This part carries our micro servo's works. Datum: x from mid-length, z up from the lower joint, 23 x 12.2; the upper joint is at z 8.9.

- Motor at x = -6.15, shaft up: can 10 x 8 x 12, front face at z 7.8, front boss 3.98 across.
- Fixed pin, 1.2 across, at x = -0.6, lower end at z 6.4. A 9.5 gear turns on it from z 9.1 and must stand on something.
- Bush at x = 5.4: 3.02 across, z 5.7 to 8.5, then a 4.2 flange up to z 8.9. It takes 85 N sideways.
- Potentiometer below the bush, 7 x 8, front face at z 5.2; it must not turn.
- The top cover has a 10.3 bore round x = 5.4 that must line up with the bush.
- Four M1.2 screws pass at ±10.2, ±4.8.
- The lower cover's end wall is open at +x, 5.3 wide, down to z -6.7. Close it, and grip the ribbon lead, three 1.2 cores, to 1.0 against that cover's 30 degree slope, which rises inward from x 9.8, z -7.3.

The servo may weigh 20 g. 100,000 a year.

The brief asks for three true axes in a light, thin-walled body. I die-cast it in aluminium A380, cored from below, and machine the seats in one set-up so that their centres do not depend on the die.

- The deck is 1.1 thick. Bosses hang 2.6 under it, 2.8 across for the pin and 5.2 for the bush, to give the seats length.
- The pin's seat is 1.19, 0.01 tight; the bush's is 3.0, 0.02 tight; the motor's pilot hole is 4.0.
- A pad 0.2 high carries the gear on the pin.
- A ring of 10.28, 1 high, enters the cover's bore with 0.02 of play. It is left open beside the 9.5 gear, which turns at the same height.
- A partition stands beside the motor's flat, and two ribs flank the potentiometer with 0.12 of play a side at its front face. That play alone would let it turn 2 to 3 degrees each way, so a dab of glue fixes it to this part.
- A tongue, 5.1 wide, fills the end wall's opening down to z -6.6. The jaw behind it has the sloping face, with round edges.

The model, in build123d:

```python
"""Middle case. Here z runs up from the servo's base: the lower joint, the brief's z 0, is at z 9.6. x is as in the brief."""

from collections import namedtuple
from math import cos, radians, tan
from build123d import *

case_l, case_w = 23, 12.2  # at the lower seam; the walls lean in above and below it
draft_angle = 1
wall = 1.1
z_low_seam = 9.6
z_high_seam = 18.5
corner_r, edge_r, seam_chamfer = 0.3, 0.2, 0.12
fit = 0.1  # play a side at cast lips, lugs and pockets
post_reach = 13.25  # x + y of the slanted faces of the screw posts
core_r, floor_r = 0.8, 0.5  # inside corners, upright and at the floors
x_output = 5.4
pin_centres = 6
motor_centres = 5.55
x_pin = x_output - pin_centres
x_motor = x_pin - motor_centres
lead_in = 0.3
z_deck_under = z_high_seam - wall
lip_h, lug_h, lug_l = 0.5, 1.2, 1.3
z_lip, lip_gap = z_high_seam + lip_h, 8  # lip and register are open beside the first wheel
register_h, register_bore, register_stock = 1, 8.2, 0.3  # the milled ring that centres the top cover on the output axis
pin_boss_d, bush_boss_d, boss_drop, partition_h = 2.8, 5.2, 2.6, 4  # the pin's boss stays behind the partition, clear of the motor
pin_pad_d, pin_pad_h = 3, 0.2  # the first gear stands on it
tongue_w, z_tongue, tongue_r = 5.1, 3, 0.5
tongue_t = 1.35
x_tongue = case_l / 2 - tongue_t
clamp_angle = 30
clamp_r = 0.5
x_jaw = 9
jaw_w = 4.1
x_jaw_heel = 10.6
x_cheek = x_tongue - fit - wall
screw_x, screw_y = 10.2, 4.8
case_screw_hole_d = 1.35
Stage = namedtuple("Stage", "module pinion wheel wheel_shift")
stage_1 = Stage(0.2, 9, 47, -0.79)
stage_2 = Stage(0.2, 11, 49, -0.55)
slip = 0.02
press = 0.01
pin_d = 1.2
pin_hole_depth = 2.5
z_pin = z_high_seam - pin_hole_depth
Compound_gear = namedtuple("Compound_gear", "driven driving x z length wheel_w bore_d")
gear_a = Compound_gear(stage_1, stage_2, x_pin, z_high_seam + pin_pad_h, 2.3, 0.8, pin_d + slip)
bush_seat_d = 3
bush_flange_t = 0.4
flange_recess_d = 4.4
motor_d = 10
motor_flats = 8
pilot_hole_d = 4  # reamed in the deck
pin_hole_d = pin_d - press
pot_w = 8
z_pot = z_deck_under - boss_drop
UP = (Align.CENTER, Align.CENTER, Align.MIN)
slope, clamp_slope = tan(radians(draft_angle)), tan(radians(clamp_angle))
screw_spots = [(sx * screw_x, sy * screw_y) for sx in (-1, 1) for sy in (-1, 1)]


def lean(z):
    """How far the case's walls have come in at height z."""
    return abs(z - z_low_seam) * slope


def drafted(profile, z0, z1, angle=draft_angle):
    """The profile, standing at z0, extruded to z1 with its sides leaning in by the angle."""
    base = Plane((0, 0, z0), x_dir=(1, 0, 0), z_dir=(0, 0, 1 if z1 > z0 else -1))
    with BuildPart() as prism:
        extrude(profile.moved(Location((0, 0, z0))), amount=abs(z1 - z0), dir=base.z_dir)
        draft(prism.faces().filter_by(lambda face: abs(face.normal_at().Z) < 0.5), base, angle)
    return prism.part


def room(profile, z0, z1, angle=draft_angle):
    """A cored room: drafted, with a radius where its walls meet its floor at z1."""
    with BuildPart() as core:
        add(drafted(profile, z0, z1, angle))
        fillet(core.edges().filter_by_position(Axis.Z, z1 - 0.01, z1 + 0.01), floor_r)
    return core.part


def rectangle(x0, x1, y0, y1, radius=0):
    with BuildSketch() as sketch:
        with Locations(((x0 + x1) / 2, (y0 + y1) / 2)):
            Rectangle(abs(x1 - x0), abs(y1 - y0))
        if radius:
            fillet(sketch.vertices(), radius)
    return sketch.sketch


def circle(x, d):
    with BuildSketch() as sketch:
        with Locations((x, 0)):
            Circle(d / 2)
    return sketch.sketch


def mouth(d, size, way):
    """The lead-in of a bore d that starts at z = 0 and runs up (way 1) or down (way -1)."""
    return Cone(d / 2 + size, d / 2, size, rotation=(0 if way > 0 else 180, 0, 0), align=UP, mode=Mode.SUBTRACT)


def upright(edges):
    return edges.filter_by(lambda edge: edge.geom_type == GeomType.LINE and abs(edge.tangent_at(0).Z) > 0.9)


def case_block(z0, z1, near_edge, far_edge):
    """One storey of the case, from its wide face at z0 to z1. Edges on a seam are chamfered, the others rounded."""
    x, y = case_l / 2 - lean(z0), case_w / 2 - lean(z0)
    with BuildPart() as block:
        add(drafted(rectangle(-x, x, -y, y), z0, z1))
        fillet(upright(block.edges()), corner_r)
        for z, kind in ((z0, near_edge), (z1, far_edge)):
            rim = block.edges().filter_by_position(Axis.Z, z - 0.01, z + 0.01)
            if kind == "seam":
                chamfer(rim, seam_chamfer)
            else:
                fillet(rim, edge_r)
    return block.part


def room_sketch(x0, x1, y, reach):
    """The inside of the case, its corners cut off for the screw posts."""
    with BuildSketch() as sketch:
        half = [(x1, reach - x1), (reach - y, y), (y - reach, y), (x0, reach + x0)]
        Polygon(*half, *[(u, -v) for u, v in reversed(half)], align=None)
        fillet(sketch.vertices(), core_r)
    return sketch.sketch


def gear_room_sketch(inset=0):
    """The mouth of the top cover; the middle case's lip enters it."""
    side = wall + lean(z_high_seam) + inset
    return room_sketch(side - case_l / 2, case_l / 2 - side, case_w / 2 - side, post_reach - 1.4 * inset)


def motor_room_sketch(x1):
    """The inside at the lower seam, from the motor's pocket to x1."""
    grown = fit + (z_deck_under - z_low_seam) * slope
    y, x0, r = case_w / 2 - wall, x_motor - motor_flats / 2 - grown, motor_d / 2 + grown - fit / 2  # half the play on the round, where the wall is thinnest
    with BuildSketch() as sketch:
        half = [(x1, post_reach - x1), (post_reach - y, y), (x_motor, y)]
        Polygon(*half, *[(u, -v) for u, v in reversed(half)], align=None)
        with Locations((x_motor, 0)):
            Circle(r)
        add(rectangle(-case_l, x0, -case_w, case_w), mode=Mode.SUBTRACT)
        fillet(sketch.vertices().filter_by(lambda corner: abs(corner.Y) > wall), core_r)
    return sketch.sketch


register_d = 10.3  # the top cover's bore; the middle case's ring enters it


def clamp_z(x, below=0):
    """The height at x of the jaw's sloping face, or of a plane that far below it."""
    return z_tongue + (x_jaw_heel - x) * clamp_slope - below / cos(radians(clamp_angle))


def tongue_solid():
    """The tongue that reaches down the bottom cover's end wall and closes the lead's slot, with the clamp's jaw behind it."""
    x_tip = x_jaw + (z_deck_under - clamp_z(x_jaw)) * slope
    with BuildPart() as tongue:
        add(drafted(rectangle(x_tongue, case_l / 2, -tongue_w / 2, tongue_w / 2), z_low_seam, z_tongue))
        fillet(tongue.edges().filter_by(Axis.X).group_by(Axis.Z)[0], tongue_r)
        add(drafted(rectangle(x_tongue, case_l / 2, -tongue_w / 2, tongue_w / 2), z_low_seam, z_low_seam + 2 * seam_chamfer))
        add(drafted(rectangle(x_jaw - wall, x_jaw_heel + 2 * fit, -jaw_w / 2, jaw_w / 2), z_deck_under, z_tongue))
        with BuildSketch(Plane.XZ):
            Polygon((x_jaw, z_deck_under), (x_tip, clamp_z(x_tip)), (x_jaw_heel, z_tongue), (case_l / 2 - lean(z_tongue), z_tongue), (case_l / 2, z_low_seam), (case_l / 2, z_deck_under), align=None)
            fillet(vertices().filter_by(lambda corner: corner.Y < z_low_seam - 1), clamp_r)
        extrude(amount=case_w, both=True, mode=Mode.INTERSECT)
    return tongue.part


def register_ring(machined):
    """The ring on the deck that the top cover's bored chamber fits."""
    with BuildPart() as ring:
        if machined:
            with Locations((x_output, 0, z_high_seam)):
                Cylinder((register_d - slip) / 2, register_h, align=UP)
            chamfer(ring.edges().group_by(Axis.Z)[-1], lead_in)
        else:
            add(drafted(circle(x_output, register_d + 2 * register_stock), z_high_seam, z_high_seam + register_h, 3))
        add(drafted(circle(x_output, register_bore), z_high_seam, z_high_seam + register_h, -5), mode=Mode.SUBTRACT)
        add(drafted(rectangle(-case_l, x_pin + lip_gap / 2, -case_w, case_w), z_high_seam, z_high_seam + register_h, -5), mode=Mode.SUBTRACT)
    return ring.part


machined = True

x_partition, y_rib = x_motor + motor_flats / 2 + fit, pot_w / 2 + fit
x_lug = post_reach - case_w / 2 + wall - lug_l
with BuildPart() as case:
    add(case_block(z_low_seam, z_high_seam, "seam", "seam"))
    with BuildPart(mode=Mode.SUBTRACT):
        add(room(motor_room_sketch(x_tongue), z_low_seam, z_deck_under))
        # the partition, and the bosses of pin and bush, under the deck
        add(drafted(rectangle(x_partition, x_partition + wall + 2 * partition_h * slope, -case_w, case_w), z_deck_under, z_deck_under - partition_h), mode=Mode.SUBTRACT)
        for x, d in ((x_pin, pin_boss_d), (x_output, bush_boss_d)):
            add(drafted(circle(x, d), z_deck_under, z_pot, 3), mode=Mode.SUBTRACT)
        # two ribs key the potentiometer
        for side in (-1, 1):
            add(drafted(rectangle(x_lug, case_l, side * y_rib, side * case_w), z_deck_under, z_low_seam, draft_angle / 2), mode=Mode.SUBTRACT)
    add(tongue_solid())
    add(drafted(circle(x_motor, pilot_hole_d - 2 * lead_in), z_deck_under, z_high_seam, 3), mode=Mode.SUBTRACT)
    with Locations((x_motor, 0, z_deck_under)):  # the pilot's hole is cored, with a lead-in that the reamer leaves
        mouth(pilot_hole_d - 3 * lead_in, 2.5 * lead_in, 1)
    # the ribs run on as lugs into the bottom cover
    with BuildSketch(mode=Mode.PRIVATE) as lugs:
        add(room_sketch(-x_cheek, x_cheek - fit, case_w / 2 - wall - fit, post_reach - 1.4 * fit))
        add(rectangle(-case_l, x_lug + 0.1, -case_w, case_w), mode=Mode.SUBTRACT)
        add(rectangle(0, case_l, -y_rib - 0.1, y_rib + 0.1), mode=Mode.SUBTRACT)
    for lug in lugs.faces():
        add(drafted(lug, z_low_seam, z_low_seam - lug_h))
    with BuildPart():  # the lip round the motor's end
        add(drafted(gear_room_sketch(fit), z_high_seam, z_lip, 3))
        inside = fit + wall + lean(z_high_seam) + wall
        add(drafted(room_sketch(inside - case_l / 2, case_l / 2 - inside, case_w / 2 - inside, post_reach - 1.5 * wall), z_high_seam, z_lip, -5), mode=Mode.SUBTRACT)
        add(drafted(rectangle(x_pin - lip_gap / 2, case_l, -case_w, case_w), z_high_seam, z_lip, -5), mode=Mode.SUBTRACT)
    add(register_ring(machined))
    add(drafted(circle(x_pin, pin_pad_d), z_high_seam, gear_a.z, 10))
    if machined:
        for x, d, z in ((x_motor, pilot_hole_d, z_deck_under), (x_output, bush_seat_d, z_pot), (x_output, flange_recess_d, z_high_seam - bush_flange_t), (x_pin, pin_hole_d, z_pin)):
            with Locations((x, 0, z)):
                Cylinder(d / 2, gear_a.z - z, align=UP, mode=Mode.SUBTRACT)
        for x, d, z in ((x_output, bush_seat_d, z_high_seam - bush_flange_t), (x_pin, pin_hole_d, gear_a.z)):
            with Locations((x, 0, z)):
                mouth(d, lead_in, -1)
        with Locations(*[(x, y, z_low_seam) for x, y in screw_spots]):
            Cylinder(case_screw_hole_d / 2, z_high_seam - z_low_seam, align=UP, mode=Mode.SUBTRACT)

result = case.part
```
